- Catches under a lip on the hatch frame. In closing, the lip must wedge it back; from below, a thumb must be able to push it back.
- Datum: its hinge pin's axis, bolt level; y towards the frame, z outwards.
- Pin: 3 mm, 12 mm long, in a carrier's lug 6.6 mm wide and 7 mm round. The carrier is 8 mm above the pin as far as y 24. A spring pushes it towards the frame; it can go back 10.4 mm.
- Height screw at y 19: 3 mm shank, ball head of 3 mm radius below, 6 mm clip 5 mm above the ball's centre. It tilts the bolt from 5° up to 7.5° down and is turned from below.
- Lip: edge at y 32, underside 7 to 14 mm above the pin. Overlap 6 to 8 mm.
- Load: 250 N inwards on the nose.
- Room: 21 mm below the pin.
- Salt spray; 20,000 a year.

PA6-GF30 is stiff enough here and does not corrode. It is injection moulded, with two side slides that form the cheeks and pin holes.

The bolt is 12 mm wide, cored from above and below into two 2.4 mm cheeks with a web and a spine between them. With 250 N at the tip, 19 mm beyond the screw, the cheeks see about 55 MPa. The nose's top is flat, so friction and the spring hold it against the pull. Its ramp is bowed and steepest at the tip, at 63°, and a 2.2 mm rib backs it where the lip strikes.

The screw's ball carries 500 N on about 13 mm² of seat, 38 MPa. The crown under the clip shares the seat's centre, so the play does not change with tilt. A spur reaching 15.5 mm below the pin takes the thumb.

CAD program (CadQuery, mm):

```python
"""Bolt."""

from math import cos, radians, sin, tan
import cadquery as cq

EYE_D = 3.2
DRAFT = 1
MOULD_R = 0.5
HINGE_Y = -6
ADJUST_Y = 13
BOLT_W, NOSE_TOP, TIP, TIP_R = 12, 11.5, 39.5, 0.7  # the nose's top is flat, so that a pull on the hatch can't wedge the bolt back
CRANK_FOOT, CRANK_TOP, ARM_R, BEND_R = 28, 31.5, 5, 1.2
RAMP, RAMP_R, RAMP_BOW = 63, 20, 100  # steepest at the tip, where the spring is strongest
HEEL, SPUR, THROAT, CHIN = (-ARM_R, -2), (9.5, -17), (11, -3.5), (30, -8.5)  # underside and thumb spur
CHEEK_T, RIB_T, RIB_Y = 2.4, 2.2, 23
WELL = [(25.3, 3.4), (25.6, 13), (-6, 13), (-6, -17), (7.3, -17), (9.5, 3.4)]  # fork, and coring over the web
HOLLOW = [(12.3, 1), (28.3, 1), (33, 8.8), (35, 8.8), (35.5, -17), (12, -17)]  # coring under the nose
SEAT_R, CROWN_R, SEAT_SLOT = 3.1, 4.9, (4.4, 3.3)  # ball seat, and a crown about its centre for the clip
TILT = 5
ARM = (ADJUST_Y - HINGE_Y) / cos(radians(TILT))


def near(body, *points):
    """The edge whose middle is next to each (y, z) point."""
    return body.newObject(
        [body.edges(cq.selectors.NearestToPointSelector((0, y, z))).val() for y, z in points]
    )


def bolt_hollow(outline, way):
    """A room between the bolt's cheeks, open upward (1) or downward (-1)."""
    slope = way * tan(radians(DRAFT))
    hollow = (
        cq.Workplane("YZ", origin=(-BOLT_W / 2, 0, 0))
        .polyline(outline).close()
        .extrude(BOLT_W)
        .edges("|X").fillet(MOULD_R)
    )
    if way > 0:
        crown = cq.Workplane("YZ", origin=(-BOLT_W / 2, ARM, 0)).circle(CROWN_R).extrude(BOLT_W)
        hollow = hollow.cut(crown)
    cheeks = (  # draft on the cheeks
        cq.Workplane("XZ", origin=(0, TIP, 0))
        .polyline([(x * (BOLT_W / 2 - CHEEK_T + z * slope), z) for x, z in ((-1, -TIP), (1, -TIP), (1, TIP), (-1, TIP))])
        .close()
        .extrude(2 * TIP)
    )
    hollow = hollow.intersect(cheeks)
    if way < 0:
        rib = (  # rib that meets the strike
            cq.Workplane("YX", origin=(0, RIB_Y + TIP / 2, NOSE_TOP))
            .rect(TIP, RIB_T)
            .extrude(NOSE_TOP - SPUR[1], taper=DRAFT)
        )
        seat = cq.Workplane("XY", origin=(0, ARM, 0)).sphere(SEAT_R)
        hollow = hollow.cut(rib).union(seat)
    return hollow


bow = cq.Vector(0, TIP, NOSE_TOP) + cq.Vector(0, -sin(radians(RAMP)), cos(radians(RAMP))) * RAMP_BOW
shoulder, crank = (-ARM_R, ARM_R), [(CRANK_TOP, NOSE_TOP), (CRANK_FOOT, ARM_R)]

bolt = (
    cq.Workplane("YZ", origin=(-BOLT_W / 2, 0, 0))
    .polyline([shoulder, HEEL, SPUR, THROAT, CHIN, (TIP + 1, CHIN[1]), (TIP + 1, NOSE_TOP), *crank])
    .close()
    .extrude(BOLT_W)
)
bolt = near(bolt, shoulder, HEEL).fillet(ARM_R - MOULD_R)
bolt = near(bolt, SPUR, THROAT, *crank).fillet(BEND_R)

ramp = (  # bowed and crowned ramp, and curved tip
    cq.Workplane("XY", origin=bow.toTuple())
    .moveTo(0, RAMP_BOW - RAMP_R)
    .circle(RAMP_R)
    .revolve(90, (0, 0, 0), (-1, 0, 0))
)
bolt = bolt.intersect(ramp)
bolt = near(bolt, (TIP, NOSE_TOP)).fillet(TIP_R)
bolt = bolt.faces("|X").edges().fillet(MOULD_R)

bolt = bolt.cut(bolt_hollow(WELL, 1)).cut(bolt_hollow(HOLLOW, -1))

# slot for the adjusting screw
slot = cq.Workplane("XY", origin=(0, ARM, 0)).slot2D(*SEAT_SLOT, angle=90).extrude(ARM_R)
eye = cq.Workplane("YZ", origin=(-BOLT_W / 2, 0, 0)).circle(EYE_D / 2).extrude(BOLT_W)
bolt = bolt.cut(slot).cut(eye)

result = bolt
```
